- Holds the rear of a rain cap to the electronics housing of a charging station.
- Datum: midway between two bosses on the housing's back, on their faces; y to the back, z up.
- Bosses: at x = ±20, for 3.5 mm thread-forming screws driven from behind before the cap is on.
- Cap: inner face of its rear wall at y = 52.4, z = 32, leaning 1° toward the housing as it rises. The wall is 3 mm thick. Two M5 screws enter from outside at x = ±20, square to it.
- Once the cap is on, no hand or tool reaches inside.
- Load: 35 N upward at the cap, half of a 70 N lift when the head is raised by it.
- Sheltered from rain but not sealed; condensation.
- 4,000 a year.

Two faces 52 mm apart, one of them leaning by 1°, call for a folded strip. It is laser-cut from 1.5 mm galvanised DX51D, 60 mm wide, and folded to a Z.

The foot lies on the bosses. At z = 16 the strip turns back toward the cap, then up along its wall at the same 1° lean, so that the cap's wall isn't bent when the screws are tightened. This step leaves the way behind the foot's screws open to a straight driver.

The upper holes are 6.4 mm, for clinched M5 nuts: the outer screws then need no hand inside.

A lift of 35 N at 52 mm gives 1.8 N·m in the foot. Across the two 4 mm holes, 52 × 1.5 mm of section remains, which sees about 93 MPa. That is below the sheet's yield.

The model, in FreeCAD:

```python
"""Cap bracket. Z-bracket from the housing's back to the cap's; the origin lies between its two foot holes."""

import FreeCAD as App
import Part
from FreeCAD import Vector
from math import cos, radians, sin, tan

SIDES = (1, -1)
DRAFT = 1
CLINCH_HOLE = {4: 5.4, 5: 6.4}
CLEAR = {2.9: 3.2, 3.5: 4, 4: 4.5, 4.2: 4.6, 5: 5.5, 6: 6.6}
BACK_Y = 106
PART_Y, FACE_Z = -20, 1030
ROOM_D = 65
CAP_Z = 1198
CAP_PLAY = 0.5
STAY_X, STAY_Y, STAY_W, STAY_BOSS, STAY_T, STAY_RISE, STAY_NUT_HOLE = 20, 200, 60, 8, 1.5, 16, CLINCH_HOLE[5]  # cap bracket
STAY = App.Placement(Vector(0, PART_Y + ROOM_D + STAY_BOSS, FACE_Z + STAY_Y), App.Rotation())
FACING_BACK = App.Placement(Vector(), App.Rotation(Vector(1, 0, 0), -90))


def lean(length, angle=DRAFT):
    return length * tan(radians(angle))


CAP_SCREW_Z = FACE_Z + STAY_Y + 2 * STAY_RISE
CAP_BACK = App.Placement(
    Vector(0, BACK_Y + CAP_PLAY - lean(CAP_SCREW_Z - CAP_Z), CAP_SCREW_Z),
    App.Rotation(Vector(1, 0, 0), DRAFT - 90),
)
STAY_SEAT = STAY.inverse() * CAP_BACK


def pos(x, y=0, z=0):
    return App.Placement(Vector(x, y, z), App.Rotation())


def holes(shape, places, z0, z1, d):
    tools = [
        Part.makeCylinder(d / 2, abs(z1 - z0), Vector(0, 0, min(z0, z1))).transformed(p.toMatrix())
        for p in places
    ]
    return shape.cut(tools)


def bend(shape, corners, r):
    """Rounds the edges along x that pass through the (y, z) corners."""
    points = [Vector(0, y, z) for y, z in corners]
    edges = [e for e in shape.Edges if any(e.CenterOfMass.distanceToPoint(p) < 0.01 for p in points)]
    return shape.makeFillet(r, edges)


def stay_back(z):
    """Middle of the sheet's upper leg at height z."""
    return STAY_SEAT.Base.y - STAY_T / 2 - lean(z - 2 * STAY_RISE)


t = STAY_T
top = 2 * STAY_RISE + 10
low, high = STAY_RISE - t / 2, STAY_RISE + t / 2
half_y = t / 2 / cos(radians(DRAFT))  # half the leaning leg's thickness, measured along y
end_y, end_z = t / 2 * cos(radians(DRAFT)), t / 2 * sin(radians(DRAFT))

foot_inside, foot_outside = (t, low), (0, high)
back_inside, back_outside = (stay_back(high) - half_y, high), (stay_back(low) + half_y, low)
section = [
    (0, -8),
    foot_outside,
    back_inside,
    (stay_back(top) - end_y, top - end_z),
    (stay_back(top) + end_y, top + end_z),
    back_outside,
    foot_inside,
    (t, -8),
]
outline = Part.makePolygon([Vector(-STAY_W / 2, y, z) for y, z in section + section[:1]])
bracket = Part.Face(outline).extrude(Vector(STAY_W, 0, 0))
bracket = bend(bracket, [foot_inside, back_inside], t)
bracket = bend(bracket, [foot_outside, back_outside], 2 * t)

bracket = holes(bracket, [pos(s * STAY_X) * FACING_BACK for s in SIDES], -1, t + 1, CLEAR[3.5])
bracket = holes(bracket, [pos(s * STAY_X) * STAY_SEAT for s in SIDES], 1, -t - 1, STAY_NUT_HOLE)

result = bracket
Part.show(result)
```
